In a machine that turns lathe parts end for end, a gripper lets go of a steel blank above a small rising table, and we need that table's top piece, 60 a year. Blanks are 80 mm across, at least 40 mm long and up to 3 kg, and may arrive 3 mm off centre with chips and coolant on them. Underneath, an air cylinder's M6 rod pushes up in the middle with 120 N, and four 12 mm guide posts, each with an M5 thread in its end, stand 40 mm either side of the middle in both directions.

The piece must centre a blank and join five rods, so one milled aluminium plate does both. It is 100 mm square, which leaves 10 mm outside the posts' centres, and 16 mm thick.

The seat is 81 mm across and takes the blank 6 mm deep, giving it 0.5 mm all round. A 3 mm chamfer opens it to 87 mm, so a blank 3.5 mm off centre still slides in. Even the shortest blank keeps 34 mm above the plate for the gripper.

A plain seat has no way out for chips and coolant: they gather in a closed pocket 6 mm deep, and a chip under the blank tips it. So the seat's floor lies 2 mm below the blank, except for four pads 10 mm across, toward the corners on a 56 mm circle, which carry it. A slot 10 mm wide and 8 mm deep leads from that floor out through the middle of each side. Floor and slots are milled from above. The pads touch only about 6% of the blank's face, but a chip can still lie on one, so a first plate must be tried with wet, dirty blanks.

Under the seat's floor 8 mm of metal remains for the rod's M6 thread, ample for 120 N; the rod's end must stay below the pads' tops. The post screws go in from above, with counterbores 6 mm deep that sink their 5 mm heads. The counterbores stay about 8 mm clear of the chamfer. Everything is cut from the two faces, in two set-ups.

The model, in build123d:

```python
"""Nest, the rising table's top piece. Its underside, which rests on the guide posts, is on z = 0, with the rod's axis at the origin."""

import itertools
import math
from collections import namedtuple
from build123d import *

Metric = namedtuple("Metric", "pitch clear head key flats nut")
METRIC = {3: Metric(0.5, 3.4, 5.5, 2.5, 5.5, 2.4), 4: Metric(0.7, 4.5, 7, 3, 7, 3.2), 5: Metric(0.8, 5.5, 8.5, 4, 8, 4.7),
          6: Metric(1, 6.6, 10, 5, 10, 5.2), 8: Metric(1.25, 9, 13, 6, 13, 6.8), 10: Metric(1.5, 11, 16, 8, 16, 8.4),
          12: Metric(1.75, 13.5, 18, 10, 18, 10.8), 16: Metric(2, 17.5, 24, 14, 24, 14.8)}
LEAD_IN = 0.5
WORK_D = 80
WORK_PLAY = 0.5
NEST_W = 100
NEST_T = 16
NEST_SEAT = 6
NEST_FLOOR = 8  # depth of the floor round the pads, and of the slots
NEST_SLOT_W = 10
NEST_PAD_D = 10
NEST_PADS = list(itertools.product((-19.8, 19.8), (-19.8, 19.8)))  # on a circle of 56
NEST_CHAMFER = 3
NEST_POSTS = list(itertools.product((-40, 40), (-40, 40)))
CYLINDER_ROD = (6, 16)
UP = (0, 0, 1)
CUT = Mode.SUBTRACT


def frame(origin, way, across=None):
    """A place whose z points along way."""
    return Location(Plane(origin, x_dir=across, z_dir=way))


def spots(way, level, points):
    """Places on the face at level whose outward normal is way; points are its other two coordinates."""
    k = [abs(v) for v in way].index(1)
    return [frame((*p[:k], level, *p[k:]), way) for p in map(tuple, points)]


def barrel(d, z0, z1, mode=Mode.ADD):
    with Locations((0, 0, (z0 + z1) / 2)):
        Cylinder(d / 2, abs(z1 - z0), mode=mode)


def drill(d, depth, places):
    with Locations(*places):
        barrel(d, 0, -depth, CUT)


def point(d, depth, places):
    """A blind hole with the drill's point."""
    drill(d, depth, places)
    with Locations(*[p * Pos(0, 0, -depth) for p in places]):
        Cone(0, d / 2, d / 2 / math.tan(math.radians(59)), align=(Align.CENTER, Align.CENTER, Align.MAX), mode=CUT)


def clear(m, depth, places, sink=0):
    """Clearance holes for metric screws, counterbored sink deep."""
    drill(METRIC[m].clear, depth, places)
    if sink:
        drill(METRIC[m].head + 1, sink, places)


def tap(m, depth, places, blind=False):
    drill(m, depth, places)
    if blind:
        point(round(m - METRIC[m].pitch, 1), depth + 3 * METRIC[m].pitch, places)


def lead_in(d, places, size=LEAD_IN):
    with Locations(*places):
        Cone(d / 2, d / 2 + size, size, align=(Align.CENTER, Align.CENTER, Align.MAX), mode=CUT)


seat_d, middle = WORK_D + 2 * WORK_PLAY, spots(UP, NEST_T, [(0, 0)])
with BuildPart() as nest:
    with BuildSketch():
        RectangleRounded(NEST_W, NEST_W, 8)
    extrude(amount=NEST_T)
    tap(CYLINDER_ROD[0], NEST_T, middle)
    drill(seat_d, NEST_FLOOR, middle)
    lead_in(seat_d, middle, NEST_CHAMFER)
    with Locations(*[Pos(0, 0, NEST_T) * Rot(0, 0, a) for a in (0, 90)]):  # slots that let chips and coolant out
        Box(NEST_W + 2, NEST_SLOT_W, 2 * NEST_FLOOR, mode=CUT)
    with Locations(*spots(UP, NEST_T - NEST_FLOOR, NEST_PADS)):  # pads that carry the blank
        barrel(NEST_PAD_D, 0, NEST_FLOOR - NEST_SEAT)
    clear(5, NEST_T, spots(UP, NEST_T, NEST_POSTS), sink=6)

result = nest.part
```
